Decorative plates hang on the flanks of a toy's column, and each joint needs a small connector, 200,000 a year in all. On one side it enters a beam 7.8 mm thick, through a 4.9 mm round hole with a 6.1 x 0.95 mm recess at each end. On the other it carries a plate 3.8 mm thick with a cross hole for a 4.8 mm axle with 1.85 mm arms; 0.2 mm separates the two faces. Nothing may stand proud of the plate. The parts weigh a few grams, but a builder pushes them together and pulls them apart by hand, with up to 60 N.

The connector is half friction pin, half cross axle. The axle is 3.9 mm long. With the collar on the floor of its recess, it ends 0.95 + 0.2 + 3.8 - 0.8 - 3.9 = 0.25 mm below the plate's outer face; drawn back against the barb, it ends flush. A 0.6 mm chamfer leads it into the cross hole.

The pin is 4.95 mm, tight by 0.05 in its hole, with a 5.5 mm barb that catches in the far recess. A 1.4 mm slit and a 3.2 mm bore let its halves bend in by 0.3 mm each on the way through. Between pin and axle, a collar of 5.9 x 0.8 mm sinks into the near recess and stops the push.

It has to spring each time the toy is rebuilt, so it is acetal. The injection mould parts along the pin, with the slit running the way the mould opens. One side core forms the bore, and the gate is on the end of the axle, trimmed flush so that no stub stands proud of the plate.

The part in FreeCAD (millimetres):

```python
"""Short axle pin."""

import FreeCAD as App
import Part
from FreeCAD import Vector

PITCH = 8
PLAY = 0.1  # off each face, so that neighbours never bind
HOLE = 4.9
RECESS_DEEP = 0.95
AXLE, ARM = 4.8, 1.85  # the standard cross axle; it runs in the round hole
PIN = 4.7  # a smooth pin, and the tip of every pin
GRIP = 0.05  # interference of pins, axles, bars and studs
AXLE_NOSE = 0.6  # the chamfer on an axle's end
COLLAR, COLLAR_HIGH, BARB, SLIT, SLIT_DEEP = 5.9, 0.8, 5.5, 1.4, 6.5
PIN_BORE = 3.2


def turned(*profile):
    """A round feature about z, from its (radius, z) profile."""
    points = [Vector(0, r, z) for r, z in profile]
    face = Part.Face(Part.makePolygon(points + points[:1]))
    return face.revolve(Vector(0, 0, 0), Vector(0, 0, 1), 360)


def cross(long):
    span = AXLE + 1
    a = Part.makeBox(span, ARM, long, Vector(-span / 2, -ARM / 2, 0))
    b = Part.makeBox(ARM, span, long, Vector(-ARM / 2, -span / 2, 0))
    return a.fuse(b).removeSplitter()


def axle_end(long):
    r = AXLE / 2
    envelope = turned((0, 0), (r, 0), (r, long - AXLE_NOSE), (r - AXLE_NOSE, long), (0, long))
    # the seam lies between two arms, so that each arm's end stays whole
    envelope.rotate(Vector(0, 0, 0), Vector(0, 0, 1), 45)
    return cross(long).common(envelope)


def barbed(long, d, start=COLLAR_HIGH):
    """Profile of a pin from its collar out to its barb, which has a ramp to go in and a steeper one to pull out."""
    catch = long - RECESS_DEEP
    return [(COLLAR / 2, start), (d / 2, start), (d / 2, catch - PLAY), (BARB / 2, catch + 0.15), (BARB / 2, catch + 0.25), (PIN / 2, long - 0.15)]


def barb_flanks():
    r = (HOLE + PLAY) / 2
    end = (BARB + PLAY) / 2
    x = end - r
    z = -1.3
    oval = Part.Wire([
        Part.LineSegment(Vector(-x, -r, z), Vector(x, -r, z)).toShape(),
        Part.Arc(Vector(x, -r, z), Vector(end, 0, z), Vector(x, r, z)).toShape(),
        Part.LineSegment(Vector(x, r, z), Vector(-x, r, z)).toShape(),
        Part.Arc(Vector(-x, r, z), Vector(-end, 0, z), Vector(-x, -r, z)).toShape(),
    ])
    ring = Part.makeCylinder(PITCH / 2, 2.6, Vector(0, 0, z))
    return ring.cut(Part.Face(oval).extrude(Vector(0, 0, 2.6)))


def slit(pin, at, deep=SLIT_DEEP):
    """Splits a pin's tip, and trims the barb to an oval, so that each half passes the hole when it bends in by 0.3."""
    pin = pin.cut(barb_flanks().translated(Vector(0, 0, at)))
    return pin.cut(Part.makeBox(SLIT, PITCH, 2 * deep, Vector(-SLIT / 2, -PITCH / 2, at - deep)))


long = PITCH / 2

part = turned((0, 0), (COLLAR / 2, 0), *[(r, -z) for r, z in barbed(PITCH, HOLE + GRIP)], (PIN_BORE / 2, 0.15 - PITCH), (PIN_BORE / 2 - 0.1, -1.4), (0, -1.4))
part = slit(part, -PITCH, SLIT_DEEP - 0.3)
part = part.fuse(axle_end(long - PLAY)).removeSplitter()

result = part
Part.show(result)
```
